The knee of a small walking robot turns on a fixed stainless journal, 5.45 mm in diameter and 6.95 mm long between a 10 mm shoulder on the inner side and a 9 mm washer on the outer. The leg is a 6 mm wooden board with a 7.1 mm hole, and it swells and shrinks with the weather. Design the bearing between the two, so that the leg swings freely at up to 300°/s under 20 N and its foot, 73.5 mm below, which may catch sideways with 3.9 N, wobbles by less than 1 mm either way; 60 are needed a year, and nobody will oil them.

Wood that swells must not be able to pinch the joint, so the bearing has to be longer than the board. I make a flanged brass bush with a 6.3 mm barrel. It stands 0.3 mm proud of the wood on the inner side, and a 0.5 mm flange covers the outer. That is 6.8 mm in all, and leaves 0.15 mm of end play on the journal.

Brass runs dry on stainless steel at this load: 20 N over 5.5 × 6.8 mm is about 0.5 MPa. A foot that catches sideways tips the bush with 3.9 × 73.5 = 287 N mm, which puts about 7 MPa on its ends, and brass stands that for a moment. The bore is reamed to 5.5 mm, 0.05 mm over the journal. Across 6.8 mm that lets the foot move 73.5 × 0.05 / 6.8 = 0.5 mm either way.

The barrel is 7 mm, which leaves 0.1 mm in the hole for glue. The 9 mm flange sets the depth as it is pushed in.

The part in CadQuery (millimetres):

```python
"""Knee bush."""

import cadquery as cq

WOOD = 6
BUSH_D, BUSH_FLANGE, BUSH_BORE, BUSH_PROUD = 7, 0.5, 5.5, 0.3  # it is longer than the wood, whose swelling can't bind the knee


def flanged(bore_d, d, length, flange_d, flange, lead=0.3):
    """A flange below z = 0, and a barrel with a lead-in above it."""
    return [(bore_d / 2, -flange), (flange_d / 2, -flange), (flange_d / 2, 0), (d / 2, 0), (d / 2, length - lead), (d / 2 - lead, length), (bore_d / 2, length)]


KNEE_BUSH = flanged(BUSH_BORE, BUSH_D, WOOD + BUSH_PROUD, 9, BUSH_FLANGE)

result = cq.Workplane("XZ").polyline(KNEE_BUSH).close().revolve(360, (0, 0), (0, 1))
```
